A leg trainer's calf frame has to lengthen by 180 mm in 15 mm steps, and this is the sliding rail on its far side. From the ankle axis, a 10 mm axle, x runs to the knee, z up and y out from the machine's middle. The swing arm's cheek turns about the axle with its outer face at y 80. The fixed knee plate's inner face is at y 99, with its lip's underside at z 33. Closed, its M6 lock screw stands at x 165.6, z 0, two 8 mm guide rollers at x 142.6 and 163.6, z 13, and an 18 mm welded boss at x 364.6, z 21. The foot clamp's M6 bolt crosses 47 mm from the axle, 37 degrees below x. The arm widens to y 107.5 from 113 mm below the axle and swings to within 26 degrees of the rail. It takes 450 N endwise; 1,500 a year.

The rail must hold threads for the lock screw, so it is 5 mm S355, laser cut, with 13 holes tapped M6 at 15 mm pitch. A 209 mm slot above them takes the two rollers, and its ends stop the travel at 180 mm.

At the ankle the inner face lies at y 81.5, leaving 1.5 mm to the cheek for a thrust washer. Two shallow bends between x 72 and 120 move the rail out by 12.5 mm to lie against the knee plate. Endwise load then bends it by 450 N × 12.5 mm = 5.6 N m, about 58 MPa where the slot, a tapped hole and a notch leave 23 mm of the 39 mm depth, 5 mm thick. S355 yields at 355 MPa.

The lower edge arches upward near the ankle to clear the arm's wide part, and a lobe beside the arch carries the clamp's 6.5 mm hole. The knee end is scooped to a 12.5 mm radius round the boss and its weld. Notches in the top edge serve as the length scale, because they still show through powder coat.

The model, in CadQuery:

```python
"""Far ankle rail."""

import math
import cadquery as cq

KNEE = (-228, 455)
ANKLE = (-592, 485)
SETTING_PITCH = 15
SHANK_SETTINGS = range(0, 180 + 1, SETTING_PITCH)
LOCK_D = 6
FRAME = 2
PLATE = 5
PIVOT_D = 10
ARC_R = 47
PIN_ANGLE = -45
RAIL_SLOPE = 8
RAIL_Y = 101
RAIL_TOP = 14
RAIL_END = -230
RAIL_SCREW = -199  # locks the shank's length
RAIL_STUDS, RAIL_SLOT = [(x, -8) for x in (-222, -201)], 8.4  # flush studs guide each ankle rail in its slot
RAIL_SPACER = (8, 6.2, PLATE + 0.4)
RAIL_TIP, RAIL_LOW, RAIL_SCOOP = -10, -30, 12.5  # the ankle rail runs on inside the knee rail, up to the boss's weld
RAIL_TICK = (1.5, 2)  # notches in its top edge, read at the knee rail's end
ANKLE_RAIL_Y, ANKLE_RAIL_R, JOGGLE = 81.5, 26, (72, 120)
CLAMP_HOLE = 6.5


def polar(r, angle, about=(0, 0)):
    return about[0] + r * math.cos(math.radians(angle)), about[1] + r * math.sin(math.radians(angle))


def minus(a, b):
    return a[0] - b[0], a[1] - b[1]


def heading(a, b):
    return math.degrees(math.atan2(b[1] - a[1], b[0] - a[0]))


def turned(p, angle, about=(0, 0)):
    return polar(math.dist(p, about), heading(about, p) + angle, about)


def corner_turn(a, b, c):
    return (heading(b, c) - heading(a, b) + 180) % 360 - 180


def joined(plane, arcs):
    """The closed wire along a chain of arcs (start, middle, end) and the lines between them; a sharp corner has no middle."""
    path = plane.moveTo(*arcs[0][0])
    for (start, middle, end), following in zip(arcs, arcs[1:] + arcs[:1]):
        if middle:
            path = path.threePointArc(middle, end)
        if math.dist(end, following[0]) > 1e-6:
            path = path.lineTo(*following[0])
    return path.close()


def outline(plane, *corners):
    """A polygon with rounded corners: (x, y, radius)."""
    arcs = []
    for k, (x, y, r) in enumerate(corners):
        before, after = corners[k - 1][:2], corners[(k + 1) % len(corners)][:2]
        if not r:
            arcs.append(((x, y), None, (x, y)))
            continue
        turn, way = corner_turn(before, (x, y), after), heading(before, (x, y))
        back, side = r * math.tan(math.radians(abs(turn) / 2)), math.copysign(90, turn)
        start = polar(-back, way, (x, y))
        centre = polar(r, way + side, start)
        arcs.append((start, polar(r, way - side + turn / 2, centre), polar(back, way + turn, (x, y))))
    return joined(plane, arcs)


def belt(plane, *circles):
    """The outline that runs anticlockwise round circles (x, y, r): a negative r is a hollow, 0 a sharp corner."""
    ways = [heading(a[:2], b[:2]) - math.degrees(math.asin((b[2] - a[2]) / math.dist(a[:2], b[:2])))
            for a, b in zip(circles, circles[1:] + circles[:1])]
    arcs = []
    for k, (x, y, r) in enumerate(circles):
        turn = (ways[k] - ways[k - 1]) % 360 if r > 0 else -((ways[k - 1] - ways[k]) % 360)
        start, middle, end = (polar(r, ways[k - 1] - 90 + turn * f, (x, y)) for f in (0, 0.5, 1))
        arcs.append((start, middle if r else None, end))
    return joined(plane, arcs)


def faces_of_sheet(points, t, r):
    """Corners of both faces of a bent sheet. The points (x, y) follow one face; the metal is on their left."""
    near, far = [], []
    for k, p in enumerate(points):
        inner = 0 < k < len(points) - 1
        way = heading(points[k - 1], p) if k else heading(p, points[1])
        turn = corner_turn(points[k - 1], p, points[k + 1]) if inner else 0
        near.append((*p, inner * (r + t * (turn > 0))))
        far.append((*polar(t / math.cos(math.radians(turn / 2)), way + turn / 2 + 90, p), inner * (r + t * (turn < 0))))
    return near, far


def bent(plane, points, t):
    """Section of a bent sheet; the inside radius is one thickness."""
    near, far = faces_of_sheet(points, t, t)
    return outline(plane, *near, *far[::-1])


RAIL_PIVOT = turned(minus(ANKLE, KNEE), RAIL_SLOPE)  # the ankle axis on the level rails
RAIL_INSIDE = RAIL_Y - FRAME - PLATE
SHANK_HOLES = [minus((RAIL_SCREW + out, RAIL_PIVOT[1]), RAIL_PIVOT) for out in SHANK_SETTINGS]

(tip, low), (end, top), knee = (minus(p, RAIL_PIVOT) for p in ((RAIL_TIP, RAIL_LOW), (RAIL_END, RAIL_TOP - 2 * FRAME - 0.5), (0, 0)))
(first_stud, level), (last_stud, _) = (minus(stud, RAIL_PIVOT) for stud in RAIL_STUDS)
screw, pin, run = SHANK_HOLES[0][0], polar(ARC_R, PIN_ANGLE + RAIL_SLOPE), last_stud + SHANK_SETTINGS[-1] - first_stud

sheet = bent(
    cq.Workplane("XY", origin=(0, 0, -60)),
    [(-30, ANKLE_RAIL_Y), (JOGGLE[0], ANKLE_RAIL_Y), (JOGGLE[1], RAIL_INSIDE), (knee[0], RAIL_INSIDE)],
    PLATE,
).extrude(120)
profile = belt(
    cq.Workplane("XZ"),
    (0, 0, ANKLE_RAIL_R), (*pin, 11), (70, -21, -20), (screw, 26, 40), (screw + 35, low - 40, -40),
    (tip - 6, low + 6, 6), (tip - 2, top - 2, 2), (136, top + 20, -20), (70, -48, 90),
).extrude(-RAIL_Y)

rail = sheet.intersect(profile).copyWorkplane(cq.Workplane("XZ"))
for places, d in [([(0, 0)], PIVOT_D + 0.1), (SHANK_HOLES, LOCK_D), ([knee], 2 * RAIL_SCOOP), ([pin], CLAMP_HOLE)]:
    rail = rail.pushPoints(places).circle(d / 2).cutBlind(-RAIL_Y)
rail = (
    rail.pushPoints([(first_stud + run / 2, level)])
    .slot2D(run + RAIL_SPACER[0] + 0.2, RAIL_SLOT)
    .cutBlind(-RAIL_Y)
    .pushPoints([(end + out, top) for out in SHANK_SETTINGS[1:]])
    .rect(RAIL_TICK[0], 2 * RAIL_TICK[1])
    .cutBlind(-RAIL_Y)
)

result = rail
```
